Joins one folding arm to a spraying drone's hub. Datum: pivot axis, x outward, z up.

- Hub plates lie at z = -13 and z = 45, with M3 holes at x = -45.5 and -15.5, y = ±13.5.
- The arm's fork is 20.15 mm wide inside, and its cheeks end in a 7 mm radius about the pivot axis. It turns on a 6 mm screw in two bushes: 8 mm outside, flanges 12 x 1 mm.
- In flight the arm rises at 6.5°. Its flat root face then passes through the pivot axis, and its fork floor is 8.5 mm above that axis.
- Thrust lifts the arm with 48 N m; the root face must bear on this part.
- The arm folds down 70° and stops there.
- A 5 mm thick latch hook comes in over the top and catches a 5 x 32 mm steel pin at x = -39, z = 38.
- Leads, and a 15.6 x 8.2 mm plug with two bevelled corners, pass at z = 32. A split nylon snap bush for a 17.5 mm hole guards the leads, and comes out to let the plug through.
- Wet; 1,600 a year.

The pivot, the bearing face and the catch pin must agree closely, or the latch can't take out the play. One piece, milled from 6061 and anodised, therefore places all three.

The front face leans back by 6.5° to meet the arm's root. It reaches the roof plate 45 mm above the pivot, where 48 N m makes 1.1 kN. Below, the face is cut back to clear the fork's cheeks.

The lug is 18 mm wide: the fork less two flanges and 0.15 mm to get the arm on. Its 8 mm radius leaves 4 mm of metal round the bushes. A nose on the lug meets the fork floor at 70° and ends the fold.

Behind the front wall a 20 mm channel gives the hook and leads room, and leaves 7 mm cheeks for the pressed-in pin. A 17.5 mm hole passes the plug. A groove in the top, 7 mm wide and 2.5 mm deep, lets the released hook out. Four M3 threads at top and bottom tie it to both plates.

The part in CadQuery (millimetres):

```python
"""Hinge bracket. Origin on the pivot, x outward, z upright."""

import math
import cadquery as cq

PITCH = {2.5: 0.45, 3: 0.5, 4: 0.7, 5: 0.8}
TAP_DEPTH = 10
CORNER = 3.3  # milled inside corners
LEAD_IN = 0.4
PRESSED = -0.03
HUB_FLOOR, HUB_DEPTH = 600, 58
HUB_ROOF = HUB_FLOOR + HUB_DEPTH
PIVOT_Z = 613
DIHEDRAL = 6.5
FOLD = 70
PIVOT_BUSH = (8, 8)
BRACKET_W, BRACKET_BACK, BRACKET_WALL, CHANNEL_W, LUG_W, LUG_R = 34, -50, -15, 20, 18, 8
BRACKET_FOOT, BRACKET_HEAD = HUB_FLOOR - PIVOT_Z, HUB_ROOF - PIVOT_Z
BRACKET_RELIEF = [(-10, 7.5), (0, 21)]  # clears the cheeks of the arm's fork
BRACKET_SCREWS = [(x, y) for x in (-45.5, -15.5) for y in (-13.5, 13.5)]
BRACKET_WINDOW, BRACKET_WINDOW_AT = (21, 38), (-30.5, 13)
CABLE_WAY_D = 17.5
CABLE_WAY_Z = 32
NOSE = (2.5, 17)  # the lug's stop for the folded arm, from and to
CATCH_AT = (-39, 38)
CATCH_D = 5
FORK_FLOOR = 8.5
HOOK_SLOT_W = 7
HOOK_GROOVE = 2.5


def turned(point, angle):
    c, s = math.cos(math.radians(angle)), math.sin(math.radians(angle))
    return point[0] * c - point[1] * s, point[0] * s + point[1] * c


def polar(radius, angle):
    return turned((radius, 0), angle)


def tangent(point, radius, side):
    """Where a line from the point touches a circle about the origin, anticlockwise (1) or clockwise (-1) of it."""
    return polar(radius, math.degrees(math.atan2(point[1], point[0]) + side * math.acos(radius / math.hypot(*point))))


def across(width, x=0, z=0):
    """A workplane on the +y side of a part of this width, looking through it."""
    return cq.Workplane("XZ", origin=(x, width / 2, z))


def tap(points, z, way, d, depth):
    """Blind threads, with four pitches of core hole beyond them."""
    return (
        cq.Workplane("XY", origin=(0, 0, z))
        .pushPoints(points)
        .circle(d / 2)
        .extrude(way * depth)
        .pushPoints(points)
        .circle((d - PITCH[d]) / 2)
        .extrude(way * (depth + 4 * PITCH[d]))
    )


def bracket_side(lug):
    """The bracket's cheeks, or its middle with the lug, drawn from the side."""
    relief, face = (turned(p, DIHEDRAL) for p in BRACKET_RELIEF)
    brow = (-BRACKET_HEAD * math.tan(math.radians(DIHEDRAL)), BRACKET_HEAD)
    back = [relief, face, brow, (BRACKET_BACK, BRACKET_HEAD), (BRACKET_BACK, BRACKET_FOOT), (relief[0], BRACKET_FOOT)]
    if lug:
        root, tip = (turned((x, FORK_FLOOR), DIHEDRAL - FOLD) for x in NOSE)
        start, end = tangent(root, LUG_R, 1), tangent(relief, LUG_R, -1)
        crown = polar(LUG_R, math.degrees(math.atan2(start[1] + end[1], start[0] + end[0])))
        side = across(LUG_W).moveTo(*start).threePointArc(crown, end)
        for point in [*back[:-1], (tip[0], BRACKET_FOOT), tip, root]:
            side = side.lineTo(*point)
        body = side.close().extrude(LUG_W)
    else:
        body = across(BRACKET_W).polyline(back).close().extrude(BRACKET_W)
    corner = cq.selectors.NearestToPointSelector((relief[0], 0, relief[1]))
    return body.edges("|Y").edges(corner).fillet(CORNER)


window = (
    across(BRACKET_W, *BRACKET_WINDOW_AT)
    .rect(*BRACKET_WINDOW)
    .extrude(BRACKET_W)
    .edges("|Y")
    .fillet(5)
)

# channel for the latch's hook and the leads
channel = cq.Workplane("XY", origin=(BRACKET_WALL + BRACKET_BACK / 2, 0, 0)).box(
    -BRACKET_BACK, CHANNEL_W, 2 * HUB_DEPTH
)

cable_way = (
    cq.Workplane("YZ", origin=(BRACKET_WALL, 0, CABLE_WAY_Z))
    .circle(CABLE_WAY_D / 2)
    .extrude(-BRACKET_WALL)
)

hook_slot = cq.Workplane("XY", origin=(0, 0, BRACKET_HEAD - HOOK_GROOVE)).box(
    -2 * BRACKET_WALL, HOOK_SLOT_W, HOOK_GROOVE, centered=(True, True, False)
)

pivot = across(BRACKET_W).circle(PIVOT_BUSH[0] / 2).extrude(BRACKET_W)
catch = across(BRACKET_W, *CATCH_AT).circle((CATCH_D + PRESSED) / 2).extrude(BRACKET_W)

bracket = (
    bracket_side(lug=False)
    .union(bracket_side(lug=True))
    .cut(window)
    .cut(channel)
    .cut(cable_way)
    .cut(hook_slot)
    .cut(pivot)
    .cut(catch)
)

for side in (-1, 1):
    bracket = (
        bracket.edges("%CIRCLE")
        .edges(cq.selectors.NearestToPointSelector((0, side * LUG_W / 2, 0)))
        .chamfer(LEAD_IN)
    )
bracket = (
    bracket.edges("%CIRCLE")
    .edges(cq.selectors.NearestToPointSelector((CATCH_AT[0], BRACKET_W / 2, CATCH_AT[1])))
    .chamfer(LEAD_IN)
)

bracket = bracket.cut(tap(BRACKET_SCREWS, BRACKET_FOOT, 1, 3, TAP_DEPTH))
bracket = bracket.cut(tap(BRACKET_SCREWS, BRACKET_HEAD, -1, 3, TAP_DEPTH))

result = bracket
```
